The last pinion in a servo's gear train takes the highest tooth load. It turns on a fixed, hardened 2 mm pin, resting on another gear whose top is height 0.

1. It drives a hardened stainless wheel: 42 teeth, module 0.4, 20°, profile shift -0.4, axis 11.2 mm away, teeth from -0.3 to 2.7.
2. It is driven by a brass wheel, 3.2 mm thick, that sits on it and must clear the top of the stainless wheel. The brass wheel's hole can be cut to suit, with a root no smaller than 5 mm across.
3. Everything on the pin ends below 6.35.
4. Stall torque is 0.15 N m, reversing; a third of that lasts. Speed is 200 rpm.
5. The two must not slip or work loose, and joining them must not tighten the running bore.
6. Greased, in a sealed case. 100,000 a year.

The centre distance gives 56 teeth for the pair, so this pinion has 14. At stall they carry 148 / 2.8 = 53 N on 2.7 mm of face. That calls for hardened steel: 42CrMo4, turned, hobbed and then hardened. A shift of +0.4 thickens the roots of so small a pinion.

The teeth are hobbed over the whole 6.2 mm. Above 3 mm they are turned down from 6.72 to 5.9 mm, and what is left of them is a spline for the brass wheel. Torque passes by form, so the press can be light and the bore stays open. The ends of the full teeth make the shoulder that holds the wheel 0.3 mm above the stainless one.

The bore is 2.03 mm and runs the full length, because the two tooth forces act at different heights and try to tilt the gear. A 0.2 mm lead-in on the stub starts the press.

CAD program (build123d, mm):

```python
"""Gear 3 pinion."""

import math
from build123d import *

LEAD_IN = 0.2
SHIFT, PRESSURE_ANGLE, ROOT_FILLET = 0.4, 20, 0.35  # the fillet is a share of the module
PINION_3 = (0.4, 14, SHIFT, 0.015)
PINION_3_H = 3
WHEEL_3_H = 3.2
STUB_D = 5.9
CENTRE_PIN = (2, 14)
RUN_PLAY = 0.03
BREAK = 0.15


def level(z):
    return Plane.XY.offset(z)


def tip_d(gear):
    module, count, shift, _ = gear
    return module * (count + 2 + 2 * shift)


def teeth(z, gear, thinner=0, deeper=0):
    """An involute spur gear with rounded roots, and one tooth on +x."""
    module, count, shift, thinning = gear
    alpha = math.radians(PRESSURE_ANGLE)
    pitch_r, tip_r = module * count / 2, tip_d(gear) / 2
    base_r, root_r = pitch_r * math.cos(alpha), tip_r - 2.25 * module - deeper
    involute = lambda a: math.tan(a) - a
    at_pitch = (module * (math.pi / 2 + 2 * shift * math.tan(alpha)) - thinning - thinner) / (2 * pitch_r)
    half = lambda r: at_pitch + involute(alpha) - involute(math.acos(min(base_r / r, 1)))
    polar = lambda r, a: (r * math.cos(a), r * math.sin(a))
    fillet_r = ROOT_FILLET * module
    fillet_angle = math.asin(fillet_r / (root_r + fillet_r))
    neck_r = (root_r + fillet_r) * math.cos(fillet_angle)
    foot_r = base_r if base_r > neck_r + 0.1 * module else neck_r
    toe = half(foot_r) + fillet_angle
    flank = (foot_r, (foot_r + tip_r) / 2, tip_r)
    step = 2 * math.pi / count
    with BuildLine() as tooth:
        for s in (-1, 1):
            ThreePointArc(*(polar(r, s * half(r)) for r in flank))
            if foot_r > neck_r:
                Line(polar(neck_r, s * half(foot_r)), polar(foot_r, s * half(foot_r)))
            RadiusArc(polar(neck_r, s * half(foot_r)), polar(root_r, s * toe), s * fillet_r)
        ThreePointArc(*(polar(tip_r, s * half(tip_r)) for s in (-1, 0, 1)))
        ThreePointArc(polar(root_r, toe), polar(root_r, step / 2), polar(root_r, step - toe))
    with BuildSketch(level(z)) as outline:
        add(Face(Wire([edge.rotate(Axis.Z, 360 * k / count) for k in range(count) for edge in tooth.edges()])))
    return outline.sketch


def section(*points):
    """Half of a round piece as (radius, height), to revolve about z."""
    with BuildSketch(Plane.XZ) as outline:
        Polygon(*points, align=None)
    return outline.sketch


def bore(x, y, mouth, end, d, lead=LEAD_IN):
    """A hole from height mouth to height end, with a lead-in at its mouth."""
    way = math.copysign(1, end - mouth)
    with BuildPart() as hole:
        revolve(section((0, mouth), (d / 2 + lead, mouth), (d / 2, mouth + way * lead), (d / 2, end), (0, end)), Axis.Z)
    return hole.part.translate((x, y, 0))


stub, tip, top = STUB_D / 2, tip_d(PINION_3) / 2 + LEAD_IN, PINION_3_H + WHEEL_3_H
with BuildPart() as pinion:
    # It runs on the centre pin over its whole length; the wheel stops on the ends of the full teeth
    extrude(teeth(0, PINION_3), top)
    revolve(section((tip, PINION_3_H), (stub, PINION_3_H), (stub, top - LEAD_IN), (stub - LEAD_IN, top), (tip, top)), Axis.Z, mode=Mode.SUBTRACT)
    add(bore(0, 0, 0, top, CENTRE_PIN[0] + RUN_PLAY, BREAK), mode=Mode.SUBTRACT)

result = pinion.part
```
